Background: a stiff hip belt carries a 60 kg load from a metal spine onto the wearer's hips. Each side needs a cushion.

- The belt is 82 mm tall, with its edge bound by tape that reaches 4 mm in. Its front end is 63 mm from the wearer's middle.
- Behind, it leaves the spine round a metal shoe. Past the shoe's bend it runs 72.5 mm straight at 25° to the back, and the spine's rim reaches 76 mm from the middle. On the wearer's side of the spine, level with the cushion, a bound lumbar pad reaches 80 mm.
- It then turns 65°, runs 31 mm, turns 50°, runs 22 mm and turns 40° to the front. The cushion's room inside these bends has radii of 68.5, 77.5 and 77.5 mm.
- A 1 mm lining goes over the cushion, and its own edge is bound.
- Belt tension: up to 650 N.
- 4,000 a year, exposed to sweat.

Tension over radius times height gives the pressure on the hip. With 8 mm of foam, the tightest bend is 60.5 mm inside, so 650 N presses with 650 / (60.5 x 78) = 138 kPa. That is hard, so the foam uses nearly the full height of the belt: 78 mm, set in 2 mm from each edge. The inset keeps the cushion's own binding within the belt's outline. The 138 kPa already counts on that height, and soft foam would lie flat under it. Open cells would also soak up sweat. So the foam is a firm closed-cell EVA of about 100 kg/m³, bought to a compressive stress of 100 to 140 kPa at 25% of compression. From 25 to 40% the air shut in its cells adds some 40 kPa, so even the softest sheet bears 138 kPa at about 40%: 5 to 6 of the 8 mm are left, and it still has give. Cross-linked polyethylene could bear as much, but glue holds worse on it. A cushion weighs about 19 g.

It starts 22 mm past the shoe's bend. There its inner face is about 81 mm from the middle, clear of the spine's rim at 76 mm and of the lumbar pad at 80 mm. With both bindings only about 1 mm is left to that pad, so the cushion can't start any nearer to the shoe. In front it stops 2 mm short of the belt's end, with corners of 10 mm.

The blank is a plain strip about 303 mm long, cut on a steel-rule die from 8 mm EVA sheet and laid round the belt. It is the same for both sides.

The model, in build123d:

```python
"""Belt foam, as worn on the right. The origin isn't the wearer's middle but the middle of the foam's rear end, halfway through its thickness: x runs along its first straight, y down and z toward the wearer."""

import math
from build123d import *

PADDLE_DEPTH = 16
BACKING_T = 1.5
SHOE_R = 20
WEB_T = 1.5
CLOTH_T = 1
LAP_GAP = 0.1
EYE_R, EYE_DIVE = 2, 50  # a strap's loop round a bar, and how steeply it returns to the strap
BAR_IN = 1.3  # how far a bar reaches past the start of the loop's turn
BIND_T = 0.5
HEM = 15  # the folded end that keeps a tail from running out of its lock or buckle
BELT_H, BELT_W, BELT_T = 85, 82, 2
BELT_BACK, BELT_TURN = 56, 25  # it runs straight so far out, and turns so far round the shoe
BELT_WAY = [(72.5, 90 - BELT_TURN, 70), (31, 50, 79), (22, 40, 79)]  # straight, bend, radius: from the shoe round to the front
BELT_GAP = 126  # between its front ends, which meet at a girth of 750
STIFFENER_T, BELT_FOAM, FLANK_SKIP, FLANK_INSET, BELT_NOSE = 1.5, 8, 22, 2, 10
BOUND_END = 6  # 1 more than the radius of the foam's rear corners
LOCK_BAR = 4
POUCH_X, POUCH_OUT, POUCH_BACK, POUCH_H, POUCH_R = (72, 169), 34, 22, 58, 1.5  # its ends, and how far its front and its back corner lie from the belt's front
POUCH_SEAM, POUCH_STEP = 18, (101, 11)  # it lies on so many degrees of the belt's last bend, then steps out, so that the buckle can run in under its nose


def sin(degrees):
    return math.sin(math.radians(degrees))


def cos(degrees):
    return math.cos(math.radians(degrees))


def tan(degrees):
    return math.tan(math.radians(degrees))


def rounded(corners, close=True):
    """A wire through corners (x, y, radius), each rounded."""
    points, edges, ends = [Vector(x, y) for x, y, _ in corners], [], []
    for k, (here, (_, _, radius)) in enumerate(zip(points, corners)):
        back, ahead = (points[k - 1] - here).normalized(), (points[(k + 1) % len(points)] - here).normalized()
        half = back.get_angle(ahead) / 2
        reach = radius / tan(half) if radius else 0
        ends.append((here + back * reach, here + (back + ahead).normalized() * (radius / sin(half) - radius) if radius else None, here + ahead * reach))
    for k, (first, middle, last) in enumerate(ends):
        if (k or close) and (first - ends[k - 1][2]).length > 1e-6:
            edges.append(Edge.make_line(ends[k - 1][2], first))
        if middle is not None:
            edges.append(Edge.make_three_point_arc(first, middle, last))
    return Wire(edges)


def looking_up(wire):
    face = Face(wire)
    return face if face.normal_at().Z > 0 else -face


def outline(corners):
    """A face, looking up, within rounded corners."""
    return looking_up(rounded(corners))


def frame(origin, along, normal):
    return Location(Plane(origin, x_dir=along, z_dir=normal))


class Route:
    """The way of a strip of cloth, in straights and bends. At each place x runs along the strip's middle and z is its normal; a positive bend turns toward z."""

    def __init__(self, start, thick, width):
        self.start, self.here, self.thick, self.width = start, start, thick, width
        self.length, self.moves, self.bends, self.flats, self.shape = 0, [], [], [], None

    def allowance(self, angle, radius):
        return math.radians(abs(angle)) * (radius + self.thick / 2)

    def through(self, angle, radius, skew):
        """From the start of a bend to its end; a skew bend is a piece of a helix."""
        centre = math.copysign(radius + self.thick / 2, angle)
        return Rot(Z=skew) * Pos(0, -self.allowance(angle, radius) * tan(skew), centre) * Rot(Y=-angle) * Pos(Z=-centre) * Rot(Z=-skew)

    def run(self, length):
        self.moves.append((length,))
        self.flats.append(self.here)
        self.here, self.length = self.here * Pos(X=length), self.length + length
        return self

    def bend(self, angle, radius, skew=0):
        self.moves.append((angle, radius, skew))
        self.bends.append((self.here, self.length, angle, radius, skew))
        self.here, self.length = self.here * self.through(angle, radius, skew), self.length + self.allowance(angle, radius) / cos(skew)
        return self

    def follow(self, way):
        for straight, *bend in way:
            self.run(straight).bend(*bend)
        return self

    def until(self, plane, after=Location()):
        """Runs straight until the strip's middle lies in the plane, or will do so after a further move."""
        return self.run((plane.origin - (self.here * after).position).dot(plane.z_dir) / Plane(self.here).x_dir.dot(plane.z_dir))

    def onto(self, plane, radius):
        """Runs straight, then bends so as to lie in the plane, facing its way."""
        now = Plane(self.here)
        x, y, z = (plane.z_dir.dot(v) for v in (now.x_dir, now.y_dir, now.z_dir))
        skew = round(math.degrees(math.atan(y / x)), 6)
        angle = math.degrees(math.atan2(-x * cos(skew) - y * sin(skew), z))
        return self.until(plane, self.through(angle, radius, skew)).bend(angle, radius, skew)

    def eye(self, bar, lap, way=1):
        """Turns back round a bar of that width, on the side of z or (way -1) the other, and laps onto itself."""
        onto = Plane(self.here * Pos(Z=way * (self.thick + LAP_GAP)) * Rot(Y=180))
        self.bend(way * 180, max(EYE_R, self.thick)).run(bar).bend(way * EYE_DIVE, self.thick)
        return self.onto(onto, self.thick).run(lap)

    def hem(self, way=-1):
        """Folds the end back and stitches it down."""
        return self.eye(LOCK_BAR - BAR_IN, HEM, way)

    def back_round(self, bend):
        """As a tail that lies on its own strap, runs back to one of the strap's bends and follows it."""
        place, _, angle, radius, skew = bend
        self.until(Plane(place * self.through(angle, radius, skew) * Rot(Z=skew) * Rot(Y=90)))
        return self.bend(-angle, radius - math.copysign(self.thick + LAP_GAP, angle), -skew)

    def turned(self):
        """The same strip from its other end, to be carried on past its start."""
        other = Route(self.here * Rot(Z=180), self.thick, self.width)
        for move in reversed(self.moves):
            other.run(*move) if len(move) == 1 else other.bend(*move)
        return other

    def layer(self, under, thick, width=None):
        """A further layer along the same way, whose nearer face lies so far from this one's middle."""
        off = under + math.copysign(thick / 2, under)
        other = Route(self.start * Pos(Z=off), thick, width or self.width)
        for move in self.moves:
            other.run(*move) if len(move) == 1 else other.bend(move[0], move[1] + (self.thick - thick) / 2 - math.copysign(1, move[0]) * off, move[2])
        return other

    def cut(self, corners):
        """Gives the strip an outline of its own in the flat."""
        self.shape = corners
        return self

    def nosed(self, first, last):
        """Rounds the strip's first and last end."""
        half = self.width / 2
        return self.cut([(0, -half, first), (self.length, -half, last), (self.length, half, last), (0, half, first)])

    def blank(self):
        """The corners (x, y, radius) of the flat blank."""
        return self.shape or [(x, y * self.width / 2, 0) for x, y in ((0, -1), (self.length, -1), (self.length, 1), (0, 1))]


def folded(route, side=1, grow=0, faces=None):
    """The flat blank folded along its route from the origin: each flat is extruded, each bend revolved or lofted. Side -1 gives its mirror image.
    The blank may be grown all round, and its two faces may lie at other heights over the route."""
    blank, home = outline(route.blank()), route.start.inverse()
    if grow:
        blank = Face(blank.outer_wire().offset_2d(grow))
    low, high = blank.bounding_box().min.Y - 0.1, blank.bounding_box().max.Y + 0.1
    under, over = faces or (-route.thick / 2, route.thick / 2)

    def crease(at, skew):
        return [Vector(at - y * tan(skew), y) for y in (low, high)]

    def section(place, at, skew):
        a, b = (v.center() for v in blank.intersect(Edge.make_line(*crease(at, skew))).vertices().sort_by(Axis.Y))
        return home * place * Pos(X=-at) * Face(Wire.make_polygon([end + Vector(0, 0, z) for end, z in ((a, under), (b, under), (b, over), (a, over))]))

    with BuildPart() as strip:
        behind = crease(-1, 0)
        for place, at, angle, radius, skew in [*route.bends, (route.here, route.length, 0, 0, 0)]:
            with BuildSketch(home * place * Pos(-at, 0, under)) as flat:
                add(blank)
                Polygon(behind[0], *crease(at + (not angle), skew), behind[1], align=None, mode=Mode.INTERSECT)
            extrude(flat.sketch, over - under)
            if angle:
                span, steps = route.allowance(angle, radius) / cos(skew), max(4, round(abs(angle) / 4), round(radius / 40))
                behind = crease(at + span, skew)
                first, last = section(place, at, skew), section(place * route.through(angle, radius, skew), at + span, skew)
                if skew or abs(first.area - last.area) > 1e-4:
                    loft([section(place * route.through(angle * k / steps, radius, skew), at + span * k / steps, skew) for k in range(steps + 1)])
                else:
                    centre = Plane(home * place * Pos(Z=math.copysign(radius + route.thick / 2, angle)))
                    revolve(first, Axis(centre.origin, centre.y_dir * -math.copysign(1, angle)), abs(angle))
    return strip.part if side > 0 else mirror(strip.part, Plane.XZ)


PADDLE_BOX = PADDLE_DEPTH + BACKING_T
FRONT_END = Plane.YZ.offset(BELT_GAP / 2)
BELT_MIDDLE = frame((0, PADDLE_BOX + BELT_T / 2, BELT_H), (1, 0, 0), (0, 1, 0))
BELT_ROUND = [(BELT_BACK, BELT_TURN, SHOE_R + BIND_T + STIFFENER_T), *BELT_WAY]
belt_side = Route(BELT_MIDDLE, BELT_T, BELT_W).follow(BELT_ROUND).until(FRONT_END)
flank = Route(belt_side.flats[1] * Pos(X=FLANK_SKIP), BELT_T, BELT_W).follow([(BELT_WAY[0][0] - FLANK_SKIP, *BELT_WAY[0][1:]), *BELT_WAY[1:]]).until(FRONT_END.offset(FLANK_INSET))
belt_foam = flank.layer(BELT_T / 2 + STIFFENER_T, BELT_FOAM, BELT_W - 2 * FLANK_INSET)
belt_lining = flank.layer(BELT_T / 2 + STIFFENER_T + BELT_FOAM, CLOTH_T, BELT_W - 2 * FLANK_INSET)
FRONT_Y = belt_side.here.position.Y
pouch = Route(belt_side.flats[3] * Pos(Z=-(BELT_T + CLOTH_T) / 2 - WEB_T) * Rot(X=180), CLOTH_T, POUCH_H).run(BELT_WAY[-1][0]).bend(-POUCH_SEAM, BELT_WAY[-1][2] + BELT_T + WEB_T)
for x, y, normal in ((POUCH_STEP[0], 0, (1, 0, 0)), (0, POUCH_STEP[1], (0, 1, 0)), (POUCH_X[0], 0, (1, 0, 0)), (0, POUCH_OUT, (0, -1, 0)), (POUCH_X[1], 0, (-1, 0, 0)), (0, -POUCH_BACK, (0, 1, 0))):
    pouch.onto(Plane((x, FRONT_Y + y, 0), z_dir=normal), POUCH_R)
pouch.onto(Plane(pouch.start * Pos(Z=CLOTH_T + LAP_GAP)), POUCH_R).run(HEM)
for layer in (belt_foam, belt_lining):
    layer.nosed(BOUND_END - 1, BELT_NOSE)

result = folded(belt_foam)  # closed-cell EVA, 100 to 140 kPa at 25 % of compression
```
